A dark trim piece lines a recess in the left flank of a mower's painted shell; no air has to pass. Measured from the centreline (x), rearward from the front axle (y) and up from the ground (z), the recess is about 34 mm wide and 108 long in plan, from x 101 to 135 and y −70 to 38. Its floor slopes by 25 degrees and rises toward the tail, passing z 183.3 at y −18; it meets the walls in a radius of 1 mm. Two sockets in that floor receive the piece at (118, −46), seat z 156, and (123, −2), seat z 183; each is 8 mm wide with a 3.3 mm hole through its bottom. The visible edge should end level with the shell's curved surface. Sun, rain and a hose jet reach it, and a hand may press on it. The yearly need is 20,000, plus mirrored ones.

The piece is there to be seen and bears no more than a hand's push, so it should be light, keep its colour and show no screws. ASA moulded in a dark shade needs no paint and stands the sun.

It is a shallow tray with a floor and side walls of about 2 mm. The floor follows the recess's 25-degree slope, 0.4 mm above the shell's own floor, which backs it when a hand presses. The walls are trimmed to the shell's own surface, and the edge ends level with it all round.

Two bosses of 6.4 mm stand under the floor and drop into the shell's sockets, whose bottoms set the tray's height. Sideways the bosses have 0.8 mm of play all round; the 2.9 mm screws in the shell's 3.3 mm holes hold the tray to within 0.2 mm. Screws from below go into holes of 2.3 mm, 8 mm deep in the rear boss and 14 mm in the longer front one. There a hole of 8 mm would leave 8.8 mm of solid plastic, almost 7 mm thick, between its end and the visible face, which would show a sink mark. At 14 mm, 2.8 mm remain along the hole, and about 2.2 mm square to the sloping floor. The bosses' own walls, up to 2.4 mm thick, may still leave a faint mark; a fine spark-eroded texture on the visible floor makes it hard to see.

The outline stays 0.3 mm inside the recess. That hides small differences between a painted and an unpainted moulding. The tray's lower edge is rounded by 1 mm, like the recess. At the front, floor and wall meet at about 65 degrees, and a sharp edge would run about 0.2 mm into the recess's radius; the round one stays at least 0.3 mm clear of it. Walls and bosses are drafted along one vertical pull, so the mould needs no slides.

The part in build123d (millimetres):

```python
"""Left vent."""

import functools
import math
from build123d import *

def tan(degrees):
    return math.tan(math.radians(degrees))


def mirrored(points):
    return [(-p[0], *p[1:]) for p in points[::-1]]


SKIN_ROWS = [
    ((-167, 116), (66, -164, 117), (74, -163, 117), (172, -149, 130), (193, -136, 149), (226, -127, 84)),
    ((-138, 138), (73, -136, 137), (82, -135, 136), (181, -121, 148), (196, -126, 168), (226, -123, 130)),
    ((-105, 159), (81, -105, 158), (90, -105, 152), (166, -92, 158), (196, -109, 188), (225, -110, 168)),
    ((-70, 181), (88, -70, 180), (97, -70, 167), (140, -58, 169), (195, -85, 209), (225, -82, 202)),
    ((-32, 202), (93, -32, 199), (106, -32, 186), (136, -22, 187), (194, -54, 227), (224, -48, 222)),
    ((10, 218), (97, 10, 215), (114, 10, 205), (134, 16, 208), (193, -18, 238), (223, -14, 231)),
    ((55, 229), (100, 55, 226), (120, 55, 219), (140, 56, 223), (192, 20, 240), (223, 20, 231)),
    ((102, 235), (102, 102, 231), (123, 102, 223), (150, 96, 222), (193, 60, 229), (224, 57, 219)),
    ((152, 239), (103, 152, 234), (124, 152, 224), (158, 140, 212), (197, 100, 203), (224, 96, 190)),
    ((205, 243), (103, 205, 237), (123, 205, 225), (162, 192, 203), (205, 146, 172), (224, 142, 156)),
    ((262, 246), (102, 262, 239), (121, 262, 228), (164, 256, 198), (210, 220, 156), (223, 220, 139)),
    ((322, 248), (99, 322, 240), (118, 322, 229), (162, 320, 196), (207, 305, 152), (219, 305, 136)),
    ((388, 246), (92, 388, 238), (111, 388, 228), (156, 388, 196), (196, 386, 150), (208, 388, 134)),
    ((455, 239), (80, 455, 232), (98, 455, 222), (139, 455, 193), (175, 456, 149), (187, 460, 133)),
    ((512, 218), (66, 508, 212), (82, 506, 204), (116, 503, 182), (147, 502, 148), (157, 510, 132)),
    ((546, 168), (52, 543, 166), (64, 541, 164), (94, 535, 158), (117, 526, 147), (125, 537, 131)),  # the tail
]
NOSE_SHOULDER = ((-179, 84), (70, -176, 84), (79, -175, 84), (184, -153, 84), (226, -127, 84))
TAIL_SHOULDER = ((553, 140), (55, 551, 138), (68, 549, 137), (100, 544, 134), (125, 537, 131))
SKIN_FOOT, SKIRT_LEAN = 30, 0.04  # the skin runs down to this height, and leans out as it falls
VENT_PLAN = [(100, -72, 3), (131, -60, 14), (135, -30, 30), (131, 36, 4), (119, 38, 3), (110, -18, 60)]
VENT_FLOOR = Plane((118, -18, 186), (1, 0, 0), (0, -0.47, 1))
VENT_SCREWS = [(118, -46, 156), (123, -2, 183)]  # (x, y, seat)
SMALL_PILOT = 2.3
ROOT_R = 1  # the radius between the recess's floor and walls, and of the tray's edge that lies in it
CUT, KEEP = Mode.SUBTRACT, Mode.INTERSECT


def outline(points, r=0, inset=0, z=0):
    """A closed counter-clockwise outline with round corners (a point's third number, or r), drawn in by inset."""
    bends = []
    for k, point in enumerate(points):
        before, here, after = (Vector(p[0], p[1], z) for p in (points[k - 1], point, points[(k + 1) % len(points)]))
        come, go = (here - before).normalized(), (after - here).normalized()
        turn = math.atan2(come.cross(go).Z, come.dot(go))
        inward = Vector(-come.Y - go.Y, come.X + go.X).normalized()
        here += inward * inset / math.cos(turn / 2)
        radius = point[2] if len(point) > 2 else r
        radius = max(radius - math.copysign(1, turn) * inset, 0.3) if radius else 0
        run = radius * abs(math.tan(turn / 2))
        bends.append((here - come * run, here + inward * math.copysign(radius, turn) * (1 / math.cos(turn / 2) - 1), here + go * run))
    edges = []
    for (start, middle, end), following in zip(bends, bends[1:] + bends[:1]):
        edges += [Edge.make_three_point_arc(start, middle, end)] if (end - start).length > 1e-6 else []
        edges.append(Edge.make_line(end, following[0]))
    return Wire(edges)


def prism(points, r, root, tip, inset=0, draft=1, on=Plane.XY):
    """An outline raised from root to tip; it narrows toward the tip by the draft."""
    return on * Solid.make_loft([outline(points, r, inset, root), outline(points, r, inset + abs(tip - root) * tan(draft), tip)], True)


def post(x, y, d, root, tip, draft=0.7, on=Plane.XY):
    """A round boss or bore of diameter d at its tip, wider toward its root by the draft."""
    base, high = Plane((x, y, root), z_dir=(0, 0, tip - root)), abs(tip - root)
    return on * (Solid.make_cone(d / 2 + high * tan(draft), d / 2, high, base) if draft else Solid.make_cylinder(d / 2, high, base))


def pilot(x, y, d, mouth, end, on=Plane.XY):
    """The drafted hole for a thread-forming screw, of diameter d at its mouth."""
    return post(x, y, d - 2 * abs(end - mouth) * tan(0.7), mouth, end, 0.7, on)


def beyond(plane, offset=0):
    """All that lies on the upper side of a plane."""
    return plane * Solid.make_box(1600, 1600, 800, Plane((-800, -800, offset)))


def lying(edges, height, on=Plane.XY):
    """Those of the edges that lie in a plane at that height."""
    return [e for e in edges if all(abs((e @ t - on.origin).dot(on.z_dir) - height) < 0.01 for t in (0, 0.3, 1))]


def rounded(solid, radius, height, on=Plane.XY):
    """The solid with its edges at that height rounded."""
    return solid.fillet(radius, lying(solid.edges(), height, on))


def blend(a, b, share):
    return a + (b - a) * share


def across(row):
    """The control points of one row, from the ridge at -x over the spine to the ridge at +x."""
    (y, z), *rest = row[:5]
    edge, foot, valley, ridge = map(Vector, rest)
    crown = Vector(edge.X * 0.4, blend(edge.Y, y, 1.33), blend(edge.Z, z, 1.33))
    right = [crown, edge, foot, blend(foot, valley, 0.7), valley, blend(valley, ridge, 0.2), ridge]
    return [Vector(-p.X, p.Y, p.Z) for p in right[::-1]] + right


def skirt(shoulder, way):
    """Where the skirt that hangs from a shoulder point ends."""
    return Vector(shoulder.X, shoulder.Y, SKIN_FOOT) + way.normalized() * SKIRT_LEAN * (shoulder.Z - SKIN_FOOT)


@functools.cache
def skin_net():
    """The rows with one more between each two, and the bands that close nose and tail."""
    keys = []
    for k, row in enumerate(SKIN_ROWS):
        shoulder = Vector(row[5])
        base = skirt(shoulder, Vector(1, -1 if k == 0 else max(0, k - 12) * 0.6, 0))
        keys.append([Vector(-p.X, p.Y, p.Z) for p in (base, shoulder)] + across(row) + [shoulder, base])
    keys = [[a * 3 - b * 3 + c for a, b, c in zip(*keys[:3])], *keys, [a * 3 - b * 3 + c for a, b, c in zip(*keys[:-4:-1])]]
    rows = []
    for a, b, c, d in zip(keys, keys[1:], keys[2:], keys[3:]):
        rows += [b, [((q + r) * 9 - p - s) / 16 for p, q, r, s in zip(a, b, c, d)]]
    rows.append(keys[-2])
    ends = []
    for row, line, way in ((rows[0], NOSE_SHOULDER, -1), (rows[-1], TAIL_SHOULDER, 1)):
        shoulder = [row[1], *across(line)[1:-1], row[-2]]
        base = [row[0], *(skirt(p, Vector(p.X / 250, way, 0)) for p in shoulder[1:-1]), row[-1]]
        ends.append([row[2:-2], shoulder, base])
    return ends[0][::-1], rows, ends[1]


@functools.cache
def skin_normals():
    """For each point of the net, the step that moves all faces round it one millimetre inward."""
    normals = {}
    for grid in skin_net():
        for front, back in zip(grid, grid[1:]):
            for a, b, c, d in zip(front, front[1:], back[1:], back):
                for corner, after, before in ((a, b, d), (b, c, a), (c, d, b), (d, a, c)):
                    normals.setdefault(id(corner), []).append((before - corner).cross(after - corner).normalized())
    steps = {}
    for point, around in normals.items():
        step = sum(around, Vector()).normalized()
        for _ in range(12):
            step += sum((n * (1 - n.dot(step)) for n in around), Vector()) / len(around)
        steps[point] = step
    return steps


def skin_edges(points):
    """One curve for each strip of the skin."""
    if len(points) == 18:
        return [Edge.make_line(*points[0:2]), Edge.make_line(*points[1:3]), *skin_edges(points[2:-2]), Edge.make_line(*points[-3:-1]), Edge.make_line(*points[-2:])]
    flank = lambda five: Edge.make_bspline(five, [0, 0, 0, 0, 0.5, 1, 1, 1, 1], 3)
    return [flank(points[0:5]), Edge.make_line(*points[4:6]), Edge.make_bezier(*points[5:9]), Edge.make_line(*points[8:10]), flank(points[9:14])]


@functools.cache
def skin(depth=0.0):
    """The whole outer body as one solid, or what lies that deep under its surface."""
    def sunk(point):
        moved = point + skin_normals()[id(point)] * depth
        return moved if point.Z > SKIN_FOOT + 1 else Vector(moved.X, moved.Y, SKIN_FOOT - depth)
    nose, rows, tail = ([Wire(skin_edges([sunk(p) for p in row])) for row in grid] for grid in skin_net())
    faces = [*Shell.make_loft(nose, True).faces(), *Shell.make_loft(rows).faces(), *Shell.make_loft(tail, True).faces()]
    sole = [e for f in faces for e in f.edges() if max((e @ t).Z for t in (0, 0.5, 1)) < SKIN_FOOT - depth + 0.01]
    return Solid(Shell([*faces, Face(Wire(sole))])).fix()


def vent_pocket(side, inset, floor):
    plan = VENT_PLAN if side > 0 else mirrored(VENT_PLAN)
    return prism(plan, 0, 240, 150, inset - 0.5, 0.8) & beyond(VENT_FLOOR, floor)


@functools.cache
def make_vent(side):
    with BuildPart() as vent:
        add(rounded(vent_pocket(1, 0, -2), ROOT_R, -2, VENT_FLOOR))
        add(skin(), mode=KEEP)
        add(vent_pocket(1, 2, 0), mode=CUT)
        add([post(x, y, 6.4, z + 20, z) - beyond(VENT_FLOOR, -1) for x, y, z in VENT_SCREWS])
        add([pilot(x, y, SMALL_PILOT, z, z + deep) for (x, y, z), deep in zip(VENT_SCREWS, (14, 8))], mode=CUT)  # deeper in the long front boss, against a sink mark
    return vent.part if side > 0 else mirror(vent.part, Plane.YZ)


result = make_vent(1)
```
